A 1.6 kg drone without wheels slides to a stop on this runner, on grass or loose stone. It is bonded under a round belly of about 50 mm radius. Measured aft of the nose tip, the belly's lowest line is 7.4 mm above the ground plane at 220, 6 mm at 300 and 8.2 mm at 415, and a shell seam crosses at 320. The runner must reach the ground plane and stay between 200 and 430. Touchdown is at 1 m/s; stopping in 10 mm, that makes a peak of about 160 N upward, with drag toward the tail. Sixty are needed a year.

Stones wear the sole and catch a blunt front, while every gram counts in flight. A solid runner would be simple but heavy, so this one is a row of four cells, open at the top and closed by the belly once glued.

It is sintered from PA12, lying on its sole, and the loose powder tips out of the open cells. The runner is 195 mm long and 14 mm wide. Its sole is 1.6 mm thick for wear, and the walls are 1.2 mm. If one cell takes the whole 160 N, its two side walls offer 2 × 1.2 × 41 = 98 mm², which is 1.6 MPa. A sharp stone under the middle of a cell is the harsher case and needs a test.

The front rises 6 mm over 24 mm, so it rides up over stones. The top follows the belly with 0.2 mm left for epoxy, and the runner bridges the seam.

The part in CadQuery (millimetres):

```python
"""Skid. A runner with a ramp in front, hollow between its cross walls.

A station is the distance aft of the nose tip (y = -station); z is up from the ground plane.
"""

import math
import cadquery as cq

BOND = 0.2  # epoxy line
HULL = [(0, 0, 57), (5, 12, 57), (15, 20, 57), (28, 26, 57), (53, 33, 57), (91, 39.5, 57), (142, 45, 57), (218, 49.5, 57),
        (300, 51, 57), (400, 50, 57.5), (528, 44.5, 61.5), (623, 37.5, 66.5), (718, 28.5, 72.5), (832, 16, 79)]
FULLNESS = 2.2  # of a section; 2 is a circle
SKID_STATIONS, SKID_WIDTH, SKID_RAMP = (220, 415), 14, 24
SKID_SOLE, SKID_WALL, SKID_CELLS = 1.6, 1.2, 4


def middle(pair):
    return (pair[0] + pair[1]) / 2


def grown(pair, by):
    return pair[0] - by, pair[1] + by


def faired(knots, values, x):
    """A smooth curve through values."""
    def slope(k):
        i = min(max(k, 1), len(knots) - 2)
        before, after = knots[i] - knots[i - 1], knots[i + 1] - knots[i]
        p, q = (values[i] - values[i - 1]) / before, (values[i + 1] - values[i]) / after
        return 0 if p * q == 0 else p + (q - p) * (2 * knots[k] - knots[i] - knots[i - 1]) / (before + after)
    k = min(max(sum(knot <= x for knot in knots) - 1, 0), len(knots) - 2)
    h = knots[k + 1] - knots[k]
    t = (x - knots[k]) / h
    return (1 + 2 * t) * (1 - t) ** 2 * values[k] + t * (1 - t) ** 2 * h * slope(k) + t * t * (3 - 2 * t) * values[k + 1] + t * t * (t - 1) * h * slope(k + 1)


def hull_size(station):
    """Half width and height of the centre line."""
    stations, halves, mids = zip(*HULL)
    return math.sqrt(faired(stations, [a * a for a in halves], station)), faired(stations, mids, station)


def reach(half, angle):
    """From a section's centre to its outline, at an angle from straight down."""
    t = math.radians(angle)
    return half / (abs(math.sin(t)) ** FULLNESS + abs(math.cos(t)) ** FULLNESS) ** (1 / FULLNESS)


def hull_ring(station, inset=0.0):
    half, mid = hull_size(station)
    points = []
    for angle in range(0, 360, 15):
        r, t = reach(half - inset, angle), math.radians(angle)
        points.append((r * math.sin(t), mid - r * math.cos(t)))
    return (
        cq.Workplane("XZ", origin=(0, -station, 0))
        .spline(points, periodic=True, parameters=[float(k) for k in range(len(points) + 1)], makeWire=True)
        .val()
    )


def hull(start, end, inset=0.0):
    """The fuselage's body between two stations, inset under its skin."""
    steps = max(2, math.ceil((end - start) / 22))
    stations = [start + (end - start) * k / steps for k in range(steps + 1)]
    return cq.Workplane(obj=cq.Solid.makeLoft([hull_ring(s, inset) for s in stations]))


(front, rear), high = SKID_STATIONS, 12
cell = (rear - front - SKID_RAMP - SKID_WIDTH / 2) / SKID_CELLS

ramp = (
    cq.Workplane("YZ")
    .polyline([(-front, 0), (-front - SKID_RAMP, 0), (-front, high / 2)])
    .close()
    .extrude(SKID_WIDTH, both=True)
)
cells = (
    cq.Workplane("XY", origin=(0, -front - SKID_RAMP - cell * SKID_CELLS / 2, SKID_SOLE))
    .rarray(1, cell, 1, SKID_CELLS)
    .rect(SKID_WIDTH - 2 * SKID_WALL, cell - SKID_WALL)
    .extrude(high)
    .edges("|Z")
    .fillet(3)
)
skid = (
    cq.Workplane("XY", origin=(0, -middle(SKID_STATIONS), 0))
    .slot2D(rear - front, SKID_WIDTH, 90)
    .extrude(high)
    .faces("<Z")
    .edges()
    .chamfer(0.8)
    .cut(ramp)
    .cut(cells)
    .cut(hull(*grown(SKID_STATIONS, 10), -BOND))
)

result = skid
```
